This nut closes a compression fitting for 6.35 mm plastic tube on an acid valve. Measure along the tube, outward from the face of the valve body's hexagon where the port leaves it, in mm.

- Port: external thread 1/2-20 (12.7 × 1.27), ending at 9.8.
- Ferrules: two rings, 10.6 across. The outer one ends in a flat face at 14.3 when the nut is finger tight.
- Tightening: the nut pushes the rings 1.05 inward. Please let the fitter feel when that is reached.
- Tube: passes out through the nut's end.
- Room: a plate lies 15.9 above the tube's axis, and a spanner must get on.

A ferrule's lip holds the tube, so the nut takes the tube's pull, 39 N at 12.4 bar, the limit up to 21 °C. The liquid reaches 148 °C, at no more than 3.4 bar. The nut isn't wetted, but it is splashed with acid and may be coloured. There are two on a valve, 6,000 a year.

The fitter needs a clear end to the tightening, so the nut is sized to run into the body's hexagon. Finger tight, its foot stands 1.05 mm off that face, which is just the travel the ferrules need.

The thread is 10.3 mm deep. With the nut home the port fills 9.8 of it, so the port's end never stops the nut early. Behind the thread a cavity 10.9 to 11.1 mm wide guides the ferrules, and a roof 2.75 mm thick pushes them. The tube's 39 N on the roof's 52 mm² is 0.75 MPa. The end hole is about 0.2 mm clear of the tube all round.

A 16 mm hexagon leaves 1.5 mm or more over the thread, and its corners stay 6.7 mm below the plate. The head of a common 16 mm spanner is about 35 mm wide and reaches 17.5 from the axis, so held level it would hit the plate; it goes on from below.

PFA bears acid splashes and a tube at 148 °C, where PP would fail; blue is allowed, as the nut stays dry. It is injection moulded, with its thread on an unscrewing core.

The model, in CadQuery:

```python
"""Tube nut. Its foot lies on z = 0, and z runs outward along the tube.

FERRULE_AT is measured from the valve's middle, which lies 14.7 inside the face
of the body's hexagon; OVER_NUTS is the length over the valve's two nuts.
"""

import math

import cadquery as cq

TUBE = 6.35
PORT_D = 12.7
TUBE_NUT_THREAD = 10.3
FERRULE_AT = 22.4
FERRULE_D = 10.6
FRONT_L = 4.2
BACK_L = 2.4
TUBE_NUT_AF, TUBE_NUT_H, OVER_NUTS = 16, 16, 63.5  # finger tight; the nut is drawn up to the body's hexagon


def revolved(*outline):
    """A round body from its outline of (diameter, z)."""
    return (
        cq.Workplane("XZ")
        .polyline([(d / 2, z) for d, z in outline])
        .close()
        .revolve(360, (0, 0, 0), (0, 1, 0))
    )


def nut_body(af, high, crown):
    """A drafted hexagon with its corners chamfered, under a round crown of that height."""
    envelope = revolved(
        (0, 0),
        (af * 1.2, 0),
        (af * 1.2, high - crown - af * 0.07),
        (af - 0.7, high - crown),
        (af - 0.9, high - 0.8),
        (af - 2.5, high),
        (0, high),
    )
    return (
        cq.Workplane("XY")
        .polygon(6, af / math.cos(math.radians(30)))
        .extrude(high, taper=0.6)
        .intersect(envelope)
    )


def tube_nut_bore():
    roof = TUBE_NUT_H - OVER_NUTS / 2 + FERRULE_AT + FRONT_L + BACK_L
    return revolved(
        (0, 0),
        (PORT_D, 0),
        (PORT_D, TUBE_NUT_THREAD),
        (FERRULE_D + 0.5, TUBE_NUT_THREAD),
        (FERRULE_D + 0.3, roof),
        (TUBE + 0.45, roof),
        (TUBE + 0.35, TUBE_NUT_H),
        (0, TUBE_NUT_H),
    )


result = nut_body(TUBE_NUT_AF, TUBE_NUT_H, 3.5).cut(tube_nut_bore())
```
